On a treatment table, a lockable gas spring holds the lower-leg section at its angle. The spring's eye sits between two identical levers under the section, and one such lever is to be designed.

Positions from the knee axis, x along the section, z up:
- pin of the spring's eye, 10 mm, at x = 24, z = -67;
- the section's cross tube above it, 25 mm square with 3 mm corner radii, from x = 40 to 65, underside at z = -25; behind the lever nearer the section's middle the frame continues at the same level, in the same tube, but the other lever stands beyond the frame's side;
- the levers' inner faces are 30 mm apart, and the spring's tube is 28 mm thick.

The spring pushes with up to 4.3 kN, shared by the two levers. With the section in line with the thigh it pushes along x with 3.1 kN. With the section folded down it pushes mostly upward.

Dry indoor use. Each table has four: 1,600 a year.

Half of 4.3 kN is 2.15 kN, which on a 10 mm pin in 6 mm plate presses with 36 MPa. So 6 mm S355 is enough. It is laser-cut, with the 10.2 mm pin hole drilled afterwards for a true bore.

The pin lies ahead of the tube, so the lever leans forward from its foot. The foot is a straight edge at z = -25, from about x = 33 to 68. It covers the tube's whole width, which gives the weld all the base that the tube offers. The tube's corners are rounded, so the foot lies flat on it only from x = 43 to 62, and the frame behind adds nothing to count on. In line with the thigh, 1.55 kN acts 42 mm below that edge: 65 Nm on the 19 x 6 mm of foot that rests on steel, or 180 MPa, about half the yield strength of S355. Folded down, the push runs up through the foot, so bending is small.

Round the pin the outline has a 15 mm radius, which leaves almost 10 mm of steel beside the hole. The corners of the foot are rounded, so the coat holds there. The lever is welded on and powder coated with the frame.

The model, in FreeCAD:

```python
"""Calf lever."""

from math import asin, atan2, cos, degrees, hypot, radians, sin
import FreeCAD as App
import Part
from FreeCAD import Vector

THIN = 6
PIN_HOLE = 10.2
FRAME_H = 25
CALF_EYE = (24, -67)


def polar(r, angle, x=0, z=0):
    return Vector(x + r * cos(radians(angle)), 0, z + r * sin(radians(angle)))


def contour(*corners):
    """The outline of a taut line round circles (x, y, r), anticlockwise; r < 0 is a hollow corner."""
    runs = []
    for (x0, y0, r0), (x1, y1, r1) in zip(corners, corners[1:] + corners[:1]):
        heading = degrees(atan2(y1 - y0, x1 - x0) - asin((r1 - r0) / hypot(x1 - x0, y1 - y0)))
        runs.append((heading, polar(r0, heading - 90, x0, y0), polar(r1, heading - 90, x1, y1)))
    edges = []
    for (x, y, r), (h0, a, b), (h1, c, _) in zip(corners[1:] + corners[:1], runs, runs[1:] + runs[:1]):
        turn = (h1 - h0 + 180) % 360 - 180
        middle = polar(r, h0 + turn / 2 - 90, x, y)
        edges += [Part.LineSegment(a, b).toShape(), Part.Arc(b, middle, c).toShape()]
    return Part.Wire(edges)


outline = contour((*CALF_EYE, 15), (68, -FRAME_H - 3, 3), (33, -FRAME_H - 5, 5))
outline.translate(Vector(0, -THIN / 2, 0))
plate = Part.Face(outline).extrude(Vector(0, THIN, 0))
pin_hole = Part.makeCylinder(
    PIN_HOLE / 2, THIN + 2, Vector(CALF_EYE[0], -THIN / 2 - 1, CALF_EYE[1]), Vector(0, 1, 0)
)
result = plate.cut(pin_hole)
Part.show(result)
```
